Front and top of a robot's lifting door are one surface, and this is it. Measure back from the door's front plane and up from the deck.

It joins two steel side plates 570 mm apart. Their outline starts 3 mm up and rises along the front plane, turns back through 60° at a 270 mm radius, and reaches a level top 410 mm up, at 146 mm back. It ends 253 mm back, 3 mm in front of the hood's edge.

- A clear pane must show the work area. It can curve one way only, at one radius.
- Handle: two M5 screws, 80 mm either side of the middle, 60 mm up, pulled with up to 30 N.
- Below, 14 mm back, sit two 10 mm rubber bumpers, 261.5 mm either side of the middle, and in the middle an M12 magnet that points down.

Wiped with ethanol. One a door, 200 a year.

The side plates fix the outline, so what is left to choose is the sheet, the window and the lower edge. I use 1.5 mm DC01, which bends and rolls well, welds to the side plates and takes powder coat.

The blank is laser cut with the holes for handle and magnet, but without the window: in the rolls, the edges of an open window would stay flat, and the pane would not lie on them. Rolls make the 270 mm curve first, then a 3D laser cuts the window. Last, the brake makes the lower lip and the 30° bend at the top.

The window opening is 440 mm wide and covers 46° of the curve, 217 mm along it. It stays wholly within the 60°, with 28 mm of curve left below and 38 mm above, so the pane rests on one radius throughout. At the sides 65 mm of steel remains.

The lower edge turns in by 26 mm. This lip stiffens the long edge and gives the bumpers and the magnet a flat seat; the magnet has a 12.2 mm hole. The handle's screws pass through 5.5 mm holes.

CAD program (CadQuery, mm):

```python
"""Door skin. x runs forward from the deck's rear edge, and the door's front plane lies at x = 532; y runs from the deck's left edge to the right, z up from the deck."""

import math
import cadquery as cq

CLEAR = {2: 2.4, 2.5: 2.9, 3: 3.4, 4: 4.5, 5: 5.5}

WIDTH = 775
SHEET = 1.5
HOOD_Y, HOOD_L, HOOD_H = 202, 276, 410
MID = (HOOD_Y + WIDTH) / 2
HALF = WIDTH - MID
DOOR_X, DOOR_FRONT, DOOR_LOW, DOOR_R = HOOD_L + 3, 532, 3, 270
DOOR_KINK, DOOR_FALL, DOOR_LIP = 386, 30, 26
DOOR = [
    (DOOR_FRONT - DOOR_LIP, DOOR_LOW),
    (DOOR_FRONT, DOOR_LOW),
    (DOOR_FRONT, HOOD_H - (DOOR_FRONT - DOOR_KINK) * math.tan(math.radians(DOOR_FALL))),
    (DOOR_KINK, HOOD_H),
    (DOOR_X, HOOD_H),
]
BEND = math.tan(math.radians(45 - DOOR_FALL / 2))
DOOR_CENTRE = (DOOR_FRONT - DOOR_R, DOOR[2][1] - DOOR_R * BEND)
WINDOW_HALF = 220
WINDOW_ARC = (6, 52)
HANDLE_HALF = 80
HANDLE_Z = 60
GUARD = (DOOR_FRONT - 14, MID, 0)
GUARD_D = 12

# The inner side of the sheet, corner for corner
INSIDE = [
    (DOOR[0][0], DOOR_LOW + SHEET),
    (DOOR_FRONT - SHEET, DOOR_LOW + SHEET),
    (DOOR_FRONT - SHEET, DOOR[2][1] - SHEET * BEND),
    (DOOR_KINK - SHEET * math.tan(math.radians(DOOR_FALL / 2)), HOOD_H - SHEET),
    (DOOR_X, HOOD_H - SHEET),
]
INNER_RADII = [SHEET, DOOR_R - SHEET, SHEET]

# Sheet bent at each corner to an inner radius
profile = cq.Sketch().polygon([*DOOR, *INSIDE[::-1], DOOR[0]])
for points, t in ((INSIDE, 0), (DOOR, SHEET)):
    for (x, z), r in zip(points[1:-1], INNER_RADII):
        profile = (
            profile.reset()
            .vertices(cq.selectors.NearestToPointSelector((x, z, 0)))
            .fillet(r + t)
        )
profile.reset()

skin = (
    cq.Workplane("XZ", origin=(0, MID - HALF + SHEET, 0))
    .placeSketch(profile)
    .extrude(-2 * (HALF - SHEET))
)

# A part of a ring about the axis of the door's curve
window = (
    cq.Workplane("XY", origin=(DOOR_CENTRE[0], MID, DOOR_CENTRE[1]))
    .transformed(rotate=(0, -WINDOW_ARC[0], 0))
    .moveTo(DOOR_R - 1, 0)
    .rect(6, 2 * WINDOW_HALF)
    .revolve(WINDOW_ARC[1] - WINDOW_ARC[0], (0, 0, 0), (0, -1, 0))
)

handle_holes = (
    cq.Workplane("YZ", origin=(DOOR_FRONT, MID, HANDLE_Z))
    .pushPoints([(-HANDLE_HALF, 0), (HANDLE_HALF, 0)])
    .circle(CLEAR[5] / 2)
    .extrude(-SHEET)
)

guard_hole = (
    cq.Workplane("XY", origin=(GUARD[0], GUARD[1], DOOR_LOW))
    .circle((GUARD_D + 0.2) / 2)
    .extrude(SHEET)
)

result = skin.cut(window).cut(handle_holes).cut(guard_hole)
```
